This wall carries a whole control box, about 15 kg, on a bracket at its right. The other walls are welded to it.

Datum: the middle of the box's front; x right, y back, z up.
- The wall's outer face is at x = 126. Depth is 270; roof and floor begin at z = ±173.
- The back panel ends at x = 124.
- The bracket is a 4 mm steel plate lying against the outside from y = 12.5 to 102.5. It has M6 bolts at y = 30.5 and 77.5, z = -68.5 and 87.5.
- A 32 mm conduit fitting goes through at y = 125, z = 148.
- The door presses a 14 mm gasket on the front, with M4 screws at x = 116, z = 0 and ±152.
- The slide base it rides on is moved only for set-up.
- Workshop air with oil mist, no paint.
- Yearly need: 60.

The box's weight, 150 N, acts 126 mm to the left of this wall, a moment of 19 N m. Over the 156 mm between upper and lower bolts it pulls with 121 N, or about 60 N on each upper bolt. With the 4 mm bracket behind it, 2 mm of stainless 304 carries that.

The shape is a flat wall 346 mm high with one bend, an 18 mm lip for door and gasket. A single bend suits any press brake. The wall runs the full 270 mm back and covers the edge of the back panel, which makes a simple outside corner to weld.

The laser cuts the four 6.6 mm bolt holes and a 32.5 mm hole for the conduit. The lip's three 5.4 mm holes are drilled to size for clinch nuts, since the sheet is too thin for M4 threads. Welds are polished with the rest of the box.

CAD program (CadQuery, mm):

```python
"""Box side. The right wall is welded on: a box that is deeper than wide would strike the brake's ram."""

import cadquery as cq

SLIDE_Y = -5
SLIDE_LAND = 2.5
SLIDE_EAR_Z = (1200, 1395)
BOX_W, BOX_H, BOX_L, BOX_T, BOX_LIP = 252, 350, 270, 2, 18
BOX_AT = (-281, -110, 1288)  # middle of its front
DOOR_SCREWS = [(x, z) for x in (-116, 116) for z in (-152, 0, 152)]
CONDUIT_AT, CONDUIT_D = (125, 148), 32
BOX_ARM_BOLTS = [(y, z) for y in (25, 72) for z in (-78, 78)]
CLEAR = {3: 3.4, 4: 4.5, 5: 5.5, 6: 6.6, 8: 9, 10: 11, 12: 13.5}
CLINCH_HOLE = 5.4

BOX_ARM_Z = sum(SLIDE_EAR_Z) / 2
SLIDE_FACE = SLIDE_Y - SLIDE_LAND
BOX_BOLTS = [(SLIDE_FACE - y - BOX_AT[1], BOX_ARM_Z + z - BOX_AT[2]) for y, z in BOX_ARM_BOLTS]

outside = BOX_W / 2
inside = outside - BOX_T
lip = outside - BOX_LIP

# A side wall from its lip at the door to the back.
wall = (
    cq.Workplane("XY")
    .polyline([(lip, 0), (outside, 0), (outside, BOX_L), (inside, BOX_L), (inside, BOX_T), (lip, BOX_T)])
    .close()
    .extrude(BOX_H / 2 - BOX_T, both=True)
    .edges(cq.selectors.NearestToPointSelector((outside, 0, 0)))
    .fillet(2 * BOX_T)
    .edges(cq.selectors.NearestToPointSelector((inside, BOX_T, 0)))
    .fillet(BOX_T)
)

result = (
    wall.copyWorkplane(cq.Workplane("XZ"))
    .pushPoints([(x, z) for x, z in DOOR_SCREWS if x > 0])
    .circle(CLINCH_HOLE / 2)
    .cutBlind(-BOX_T)
    .copyWorkplane(cq.Workplane("YZ", origin=(outside, 0, 0)))
    .pushPoints(BOX_BOLTS)
    .circle(CLEAR[6] / 2)
    .cutBlind(-BOX_T)
    .copyWorkplane(cq.Workplane("YZ", origin=(outside, 0, 0)))
    .pushPoints([CONDUIT_AT])
    .circle((CONDUIT_D + 0.5) / 2)
    .cutBlind(-BOX_T)
)
```
